The motor of a model servo drives this wheel first. It turns at about 2,800 rpm and reverses constantly.

All heights in mm from its lower face:
- Motor pinion: 9 teeth, module 0.3, 20°, shift +0.45, at 9.0 centres, from -1.1 to 1.1.
- It sits on its own steel pinion: 12 teeth, module 0.3, shift +0.4, turned down to Ø3.70 from a shoulder at 1.0 to -0.05.
- A fixed hood curves round it at radius 8.3, a rib lies 0.5 below, and another wheel turns at 1.45.
- Torque 8.5 mN m on the motor pinion at stall.
- Teeth true to the hole within 0.02.
- Every gram counts in the aircraft.
- 50,000 a year; greased.

The tooth load is small: 8.5 mN m / 1.35 mm = 6.3 N on a 1.0 mm face. The shift and 0.05 mm of backlash leave the teeth 0.52 mm thick at the root, a form factor of 0.26, so they bear 6.3 / (1.0 x 0.3 x 0.26) = 81 MPa. Aluminium 7075-T6 carries that, and saves about 0.8 g against steel.

A plain disc 1.0 mm thick is enough. The centres give it 51 teeth with a shift of -0.45, and it is 15.6 mm across, which clears the hood by about 0.5 mm.

It is turned, then broached, then hobbed on the broached hole, so that the teeth run true to what is pressed on. The hole follows the pinion's teeth. Across its grooves it measures 3.67 mm, and grips the 3.70 mm tips by 0.03 mm. The flanks have 0.02 mm of play each. The press carries the torque, and if it ever slips in the soft metal, the teeth still drive.

The model, in CadQuery:

```python
"""First wheel."""

import math
import cadquery as cq


class Teeth:
    def __init__(self, module, count, shift, backlash, topping=0, angle=20):
        self.module = module
        self.count = count
        self.shift = shift
        self.backlash = backlash
        self.topping = topping
        self.angle = angle


WHEEL_1 = Teeth(0.3, 51, -0.45, 0.05)
PINION_1 = Teeth(0.3, 12, 0.4, 0.01)
WHEEL_1_T = 1
SPIGOT_1_D = 3.7
SPIGOT_PRESS = 0.03
FLANK_PLAY = 0.04  # a keyed hole's grooves are wider than the teeth, so that a wheel is pressed on their ground tips only
KEYED_1_D = SPIGOT_1_D - SPIGOT_PRESS


def polar(r, angle):
    return r * math.cos(math.radians(angle)), r * math.sin(math.radians(angle))


def tip_d(teeth):
    return teeth.module * (teeth.count + 2 + 2 * teeth.shift) - teeth.topping


def root_d(teeth):
    return teeth.module * (teeth.count - 2.5 + 2 * teeth.shift)


def half_tooth(teeth, r):
    """Half the angle that an involute tooth takes up at radius r."""
    pitch_r, alpha = teeth.module * teeth.count / 2, math.radians(teeth.angle)
    thick = teeth.module * (math.pi / 2 + 2 * teeth.shift * math.tan(alpha)) - teeth.backlash
    here = math.acos(min(pitch_r * math.cos(alpha) / r, 1))
    return math.degrees(thick / (2 * pitch_r) + math.tan(alpha) - alpha - math.tan(here) + here)


def gear_plan(teeth):
    """Involute teeth with round roots; one tooth points along +x."""
    tip, root, pitch = tip_d(teeth) / 2, root_d(teeth) / 2, 360 / teeth.count
    foot = root + 0.2 * teeth.module
    flank = [(r, half_tooth(teeth, r)) for r in (foot + (tip - foot) * (k / 5) ** 1.5 for k in range(6))]
    foot_angle, tip_angle = flank[0][1], flank[-1][1]
    plan = cq.Workplane("XY").moveTo(*polar(foot, -foot_angle))
    for k in range(teeth.count):
        mid = k * pitch
        plan = (
            plan.spline([polar(r, mid - a) for r, a in flank[1:]], includeCurrent=True)
            .threePointArc(polar(tip, mid), polar(tip, mid + tip_angle))
            .spline([polar(r, mid + a) for r, a in flank[-2::-1]], includeCurrent=True)
            .threePointArc(polar(root, mid + pitch / 2), polar(foot, mid + pitch - foot_angle))
        )
    return plan.close()


def keyed_hole(pinion, d):
    """The broached hole that takes a pinion's turned-down teeth; d is across its grooves, whose flanks follow the teeth."""
    outer, inner, pitch = d / 2, keyed_hole_pilot(pinion) / 2, 360 / pinion.count
    middle = (inner + outer) / 2
    a, m, b = (half_tooth(pinion, r) + math.degrees(FLANK_PLAY / 2 / r) for r in (outer, middle, inner))
    plan = cq.Workplane("XY").moveTo(*polar(inner, -b))
    for k in range(pinion.count):
        mid = k * pitch
        plan = (
            plan.threePointArc(polar(middle, mid - m), polar(outer, mid - a))
            .threePointArc(polar(outer, mid), polar(outer, mid + a))
            .threePointArc(polar(middle, mid + m), polar(inner, mid + b))
            .threePointArc(polar(inner, mid + pitch / 2), polar(inner, mid + pitch - b))
        )
    return plan.close()


def keyed_hole_pilot(pinion):
    return round(root_d(pinion) + 0.6 * pinion.module, 1)


teeth = WHEEL_1
thickness = WHEEL_1_T
hub_teeth = PINION_1
keyed_d = KEYED_1_D

result = gear_plan(teeth).extrude(thickness).cut(keyed_hole(hub_teeth, keyed_d).extrude(thickness))
```
